This floor joins the wheels (at x ±124), batteries and boards of a small bag carrier that must take a 100 N hand, indoors; one is needed a year. From the wheels' midpoint, x left and y rearward in mm, it fills a wall 210 × 136 inside, corners 4, centred at y 2, cemented on, 2 thick and at least 35 high along the front; M3 threads meet it in motor mounts below (±84.2, ±29.5/±37.5), lid pillars (±68, ±50; −2, −56; −14, 33) and board posts (10/46, −60/−12; −1, 49.5; 4.1, −2.5; 32.1, −2.5), and M2 holder screws, their nuts on 5 mm washers, at (−40.5, −3.5; −20.5, −39.5). Upright 3 mm sheets plant feet 16 long at (±54, ±52) and, crosswise, 6 long at (±97.4, ±27), motor leads pass grommets for 12 mm holes at (68, −30/−10) and are tied below at (0/−62, −30), and a warm board lies over (28, −36).

Nearly all of this part is a hole pattern, so I cut it by laser from one acrylic sheet, 209.8 × 135.8 mm, which leaves 0.1 mm to the wall on each side.

The hand is the hardest load, and the plate needs the wall's help to carry it. Say all of it comes down at x 54. The wheels on that side, at x 124, take 100 × 178/248 = 72 N, so the plate bends by 72 × 70 = 5,040 N·mm. The two foot slots leave 103 mm of width there. At 3 mm that is 154 mm³ and 33 MPa, if the wall gives no help. The slots' sharp corners can treble that to 99 MPa, and acrylic breaks at about 70 MPa, so nobody may lean on the plate before the wall is cemented on. With the wall it holds. Bending is worst over the lid pillar at x −2, with 100 × 126/248 × 122 = 6,200 N·mm. The wall's front, 2 mm thick and at least 35 mm high, has 2 × 35²/6 = 408 mm³ and takes all of that at 15 MPa.

All screw holes are 3.4 mm. Slots are 0.5 mm larger than the feet, to take up scatter in the sheet and the cut. Each tie gets a pair of 4 mm holes, 8 mm apart, and the grommets get their 12 mm holes. Three slots of 24 × 3 mm under the warm board let air in.

The part in CadQuery (millimetres):

```python
"""Chassis plate."""

import cadquery as cq

SIDES = (1, -1)
PLATE_T = 3  # acrylic
WALL_T = 2  # acrylic
PLAY = 0.5  # of a tab in its slot: the cut's scatter and the sheet's
CEMENT_GAP = 0.1  # the wall is sprung onto the plate; its open seam takes up the length
M3_CLEAR = 3.4
WHEEL_D = 65
WHEELBASE = 108
GEARBOX_W, GEARBOX_T = 22.5, 18.8
BOLT_BACK = 20.5
AXLE_Z = WHEEL_D / 2
BOX_W, BOX_FRONT, BOX_REAR, BOX_R = 214, -68, 72, 6
BOX_Z = AXLE_Z + GEARBOX_W / 2
DECK_Z = BOX_Z + PLATE_T
BOX_L, BOX_Y = BOX_REAR - BOX_FRONT, (BOX_FRONT + BOX_REAR) / 2
PLATE_W, PLATE_L = BOX_W - 2 * (WALL_T + CEMENT_GAP), BOX_L - 2 * (WALL_T + CEMENT_GAP)
DIVIDER_X, DIVIDER_TAB, DIVIDER_TAB_Y = 54, 16, (-52, 52)
RIB_Y, RIB_W, RIB_TAB = 27, 12, 6
STANDOFF_X = 68
STANDOFF_Y = 50
LEAD_HOLE_X, LEAD_HOLE_Y, LEAD_HOLE_D = 68, {"right": -30, "left": -10}, 12  # for each side's motor leads
TIE_X = (0, -62)
TIE_SPAN = 8
TIE_HOLE_D = 4
VENT_L = 24
VENT_W = 3
BLOCK_T = 8
BLOCK_SCREWS = 8
GEARBOX_X = BOX_W / 2 - GEARBOX_T
BLOCK_X, BLOCK_Y = GEARBOX_X - BLOCK_T / 2, WHEELBASE / 2 - BOLT_BACK
HATCH_SCREWS = [(-2, -56), (-14, 33)]
POST_H = 8
BOARD_Z = DECK_Z + POST_H
DRIVER_AT = (28, -36)
DRIVER_HOLES = (36, 48)
UNO_AT = (-3.5, 63.5)
UNO_HOLES = ((13.97, 2.54), (66.04, 7.62), (66.04, 35.56))
HOLDER_AT = (-30.5, -21.5)
HOLDER_HOLES = ((-18, -10), (18, 10))
QUARTERS = [(sx, sy) for sx in SIDES for sy in (-1, 1)]  # front left, rear left, front right, rear right
STANDOFFS = [(sx * STANDOFF_X, sy * STANDOFF_Y) for sx, sy in QUARTERS]
BLOCK_HOLES = [(sx * BLOCK_X, sy * BLOCK_Y + k * BLOCK_SCREWS / 2) for sx, sy in QUARTERS for k in SIDES]
UNO = cq.Location((*UNO_AT, BOARD_Z), (0, 0, 1), -90)
HOLDER = cq.Location((*HOLDER_AT, DECK_Z), (0, 0, 1), -90)


def at(place, *point):
    """A point of a placed piece, in the robot's frame."""
    return (place * cq.Location(point)).toTuple()[0]


DRIVER_POSTS = [(DRIVER_AT[0] + sx * DRIVER_HOLES[0] / 2, DRIVER_AT[1] + sy * DRIVER_HOLES[1] / 2) for sx, sy in QUARTERS]
POSTS = DRIVER_POSTS + [at(UNO, *hole, 0)[:2] for hole in UNO_HOLES]
HOLDER_SCREWS = [at(HOLDER, *hole, 0)[:2] for hole in HOLDER_HOLES]


def row(count, pitch):
    return [(k - (count - 1) / 2) * pitch for k in range(count)]


plate = (
    cq.Workplane("XY")
    .box(PLATE_W, PLATE_L, PLATE_T, centered=(True, True, False))
    .edges("|Z")
    .fillet(BOX_R - WALL_T - CEMENT_GAP)
    .translate((0, BOX_Y, 0))
)
plate = (
    plate.pushPoints(STANDOFFS + HATCH_SCREWS + BLOCK_HOLES + POSTS + HOLDER_SCREWS)
    .circle(M3_CLEAR / 2)
    .cutThruAll()
    .pushPoints([(x, LEAD_HOLE_Y["right"] + y) for x in TIE_X for y in row(2, TIE_SPAN)])
    .circle(TIE_HOLE_D / 2)
    .cutThruAll()
    .pushPoints([(LEAD_HOLE_X, y) for y in LEAD_HOLE_Y.values()])
    .circle(LEAD_HOLE_D / 2)
    .cutThruAll()
    .pushPoints([(sx * DIVIDER_X, y) for sx in SIDES for y in DIVIDER_TAB_Y])
    .rect(PLATE_T + PLAY, DIVIDER_TAB + PLAY)
    .cutThruAll()
    .pushPoints([(sx * (PLATE_W - RIB_W - RIB_TAB / 2) / 2, sy * RIB_Y) for sx, sy in QUARTERS])
    .rect(RIB_TAB + PLAY, PLATE_T + PLAY)
    .cutThruAll()
    .pushPoints([(DRIVER_AT[0] + x, DRIVER_AT[1]) for x in row(3, 3 * VENT_W)])  # air for the driver board
    .slot2D(VENT_L, VENT_W, 90)
    .cutThruAll()
)

result = plate
```
